- Sits on each end of an 18 mm wide circuit breaker; between neighbours' wire holes there must be at least 25.4 mm through air.
- Datum: case end face, mid-width, at the rail's front plane; distances forward, heights outward, in mm.
- Case wall 1.5 thick. Slots for fastening: 37.3 to 39.6 forward, 12.4 wide; 1.0 to 3.3 forward, 7.6 wide.
- Wire mouth in the case: 10.4 to 20.8 forward, 10.6 wide. Wires up to 8 thick, centred 16.6 forward; no 12 mm finger may enter. A comb busbar's pin may take the wire's place: leave it 5.6 wide, 18.7 to 20.7 forward.
- The clamp's tail, 6.2 wide, slides up to 1.5 high, back to 5.2 forward.
- Below, the rear slot is 15 wide, reaches 3.9 forward and vents hot gas; shield wire and operator.
- Screw cover: knuckle 8 wide, 4 thick, on a 14 long coiled pin (1.62 free), 43.5 forward, 2.8 high.
- A screwdriver passes front to rear, 7.7 to 9.5 high, to the rail slider at the lower end. There the case's foot begins 1.7 behind the datum, the slider 1.8.
- Height at most 27. 400,000 a year.

Side walls do the separating. They stand 14.2 mm above the deck, so air between two wire holes has to go up and down at least 28.4 mm. The hole itself is 8.2 mm: enough for the wire, too small for the finger.

Three hooks hold the barrier. Each is 1.1 mm thick, bends 0.7 mm and is free over 6.2 mm, which strains it 1.5 × 1.1 × 0.7 / 6.2² = 3 %. Glass-filled nylon would be likely to crack at that, so this is unfilled flame-retardant PA6, injection moulded. Windows in the deck let the mould reach the barbs from above.

A cross wall under the deck shuts the gas into its own rear chamber, and three ports let it out into the rear bay. A collar surrounds the wire and the clamp's tail. The walls across the top are notched, for the screwdriver. The lugs' bore is 1.53 mm, so the pin grips there.

CAD program (build123d, mm):

```python
"""Barrier. Stands upright, as on the top of the case.
Z = 0 lies 0.1 above the case's end face; Y runs to the rear, so forward is -Y."""

from build123d import *

HEIGHT = 121
HALF = 9
END = 40.5
WALL = 1.5
RIB = 1.1
DRAFT = 0.6
PLAY = 0.1
BARRIER_FOOT, DECK, BARRIER_STEP = END + PLAY, 5.7, 12.1
LUG_FRONT, LUG_GAP, BARRIER_FRONT, BARRIER_BACK = -45.5, 4.2, -42, 1.5
HINGE = Vector(-43.5, 43.3)
HINGE_L = 14
LUG_BORE = 1.53
FRONT_HOOK, REAR_HOOK, BARB, VENT = -39.5, -1.1, 0.8, -3.9  # the faces that carry the barbs; the vent's front edge
HOOKS = ((-6, -3, FRONT_HOOK, -1), (3, 6, FRONT_HOOK, -1), (-3.65, 3.65, REAR_HOOK, 1))  # from and to across, face, the way the barb points
THICK = 1.21
TONGUE = -21.3
CAGE_T = 1.9
MOUTH = 8.2
JAW = TONGUE + THICK / 2
COLLAR = 5.2
MOUTH_BACK = JAW + MOUTH + CAGE_T + 0.15
CUT = Mode.SUBTRACT


def outline(*corners):
    """A polygon; a third number rounds that corner."""
    with BuildSketch() as sketch:
        Polygon(*[tuple(c)[:2] for c in corners], align=None)
        for x, y, radius in (c for c in corners if isinstance(c, tuple) and len(c) == 3):
            fillet(sketch.vertices().sort_by_distance((x, y))[0], radius)
    return sketch.sketch


def symmetric(*corners):
    """The corners, followed by their mirror image in X."""
    return [*corners, *[(-x, *rest) for x, *rest in corners[::-1]]]


def rect(x0, x1, y0, y1):
    return outline((x0, y0), (x1, y0), (x1, y1), (x0, y1))


def disc(diameter, at=(0, 0)):
    with BuildSketch() as sketch, Locations(at):
        Circle(diameter / 2)
    return sketch.sketch


def prism(sketch, z0, z1, taper=0):
    """A sketch extruded from z0 to z1; with a taper it narrows on the way."""
    solid = Solid.extrude(Pos(Z=z0) * sketch.face(), (0, 0, z1 - z0))
    return solid.draft(solid.faces().filter_by(Plane.XY, reverse=True), Plane((0, 0, z0), z_dir=(0, 0, z1 - z0)), taper) if taper else solid


def slab(sketch, z0, z1, taper=0, mode=Mode.ADD):
    add(prism(sketch, z0, z1, taper), mode=mode)


def hook_windows():
    """The room over the barbs, through which they are moulded."""
    with BuildPart() as part:
        for x0, x1, face, way in HOOKS:
            slab(rect(x0 - 0.15, x1 + 0.15, face - way * 0.05, face + way * 1.15), DECK, -WALL - 2 * PLAY, DRAFT)
    return part.part


def lug_slots():
    with BuildPart() as part, Locations((-7.3, LUG_FRONT + 0.7, 3.2), (7.3, LUG_FRONT + 0.7, 3.2)):
        Box(0.8, 1.4, 2.4)
    return part.part


def hinge_bore():  # open at one side, for the pin
    with BuildPart() as part, Locations((-HALF, HINGE.X, HINGE.Y - BARRIER_FOOT)):
        Cylinder(LUG_BORE / 2, HALF + HINGE_L / 2 + 0.3, rotation=(0, 90, 0), align=(Align.CENTER, Align.CENTER, Align.MIN))
    return part.part


top, under, mouth = HEIGHT / 2 - BARRIER_FOOT, DECK - 1.2, MOUTH / 2 + PLAY
with BuildPart() as part:
    slab(outline((HALF, BARRIER_BACK), (-HALF, BARRIER_BACK), (-HALF, LUG_FRONT, 0.4), (-LUG_GAP, LUG_FRONT, 0.4), (-LUG_GAP, BARRIER_FRONT), (LUG_GAP, BARRIER_FRONT),
                 (LUG_GAP, LUG_FRONT, 0.4), (HALF, LUG_FRONT, 0.4)), DECK, 0, DRAFT)
    slab(outline(*symmetric((LUG_GAP + 0.1, -42.3), (LUG_GAP + 0.1, -41.5), (7.8, -41.5), (7.8, -8.3))), 0, under, DRAFT, CUT)
    slab(rect(-7.8, 7.8, -7.3, 0.3), 0, under, DRAFT, CUT)  # the vent's gas is walled off from the terminal and the front
    with Locations((0, LUG_FRONT, 0)):  # the screw cover swings past here
        Box(2 * HALF, 0.7, 0.7, rotation=(45, 0, 0), mode=CUT)
    slab(rect(-8.7, 8.7, BARRIER_FRONT, 0), DECK, top, DRAFT)
    slab(rect(-HALF, HALF, -39, 0), DECK, BARRIER_STEP, DRAFT)
    for bay in (rect(-7.6, 7.6, -40.9, -28.6), rect(-7.6, 7.6, -27.6, -8.3), outline(*symmetric((7.6, -7.3), (7.6, -1.5), (6.2, -1.5), (6.2, -1.1)))):
        slab(bay, top, DECK, DRAFT, CUT)
    for y0, y1, *edge in ((-43, -40, (3.5, DECK + 1), (7.45, 15.5), (7.55, top)),  # the notch in each cross wall
                          (-30, -6, (4, DECK + 0.8, 2), (7.55, top)),
                          (-2, 1, (3.9, DECK), (4.1, top))):
        with BuildSketch(Plane.XZ.offset(-y1)):
            add(outline(*symmetric(*edge)))
        extrude(amount=y1 - y0, mode=CUT)
    slab(outline(*symmetric((COLLAR, JAW - 1.2), (COLLAR, -7.8), (4.5, -7.8), (4.5, VENT))), under, 0, DRAFT)  # collar round the wire and the cage's tail
    slab(outline(*symmetric((mouth, JAW - PLAY), (mouth, MOUTH_BACK), (3.5, MOUTH_BACK), (3.5, VENT - 1))), 0, under, DRAFT, CUT)
    for way in (1, -1):
        slab(rect(way * mouth, way * (COLLAR - 0.05), JAW + PLAY, MOUTH_BACK - 2 * PLAY), 0, -WALL)  # spigots in the case's mouth
    for hole in (disc(MOUTH, (0, JAW + MOUTH / 2)) + rect(-2.8, 2.8, JAW - 0.05, JAW + 2), rect(-2.6, -1.6, -37.6, -35),  # passes a wire or a comb's pin, but no finger
                 rect(-7.3, -4.6, -7, -1.8), rect(4.6, 7.3, -7, -1.8), rect(-2.6, 2.6, VENT + PLAY, REAR_HOOK - 1.2)):  # three ports let the gas out by the rear bay
        slab(hole, under, DECK, mode=CUT)
    for x0, x1, face, way in HOOKS:
        slab(rect(x0, x1, face - way * RIB, face + way * BARB), under, -2.8, DRAFT)
        chamfer(part.edges().filter_by(Axis.X).sort_by_distance(((x0 + x1) / 2, face + way, -2.8))[0], BARB)
    add([hook_windows(), lug_slots(), hinge_bore()], mode=CUT)

result = part.part
```
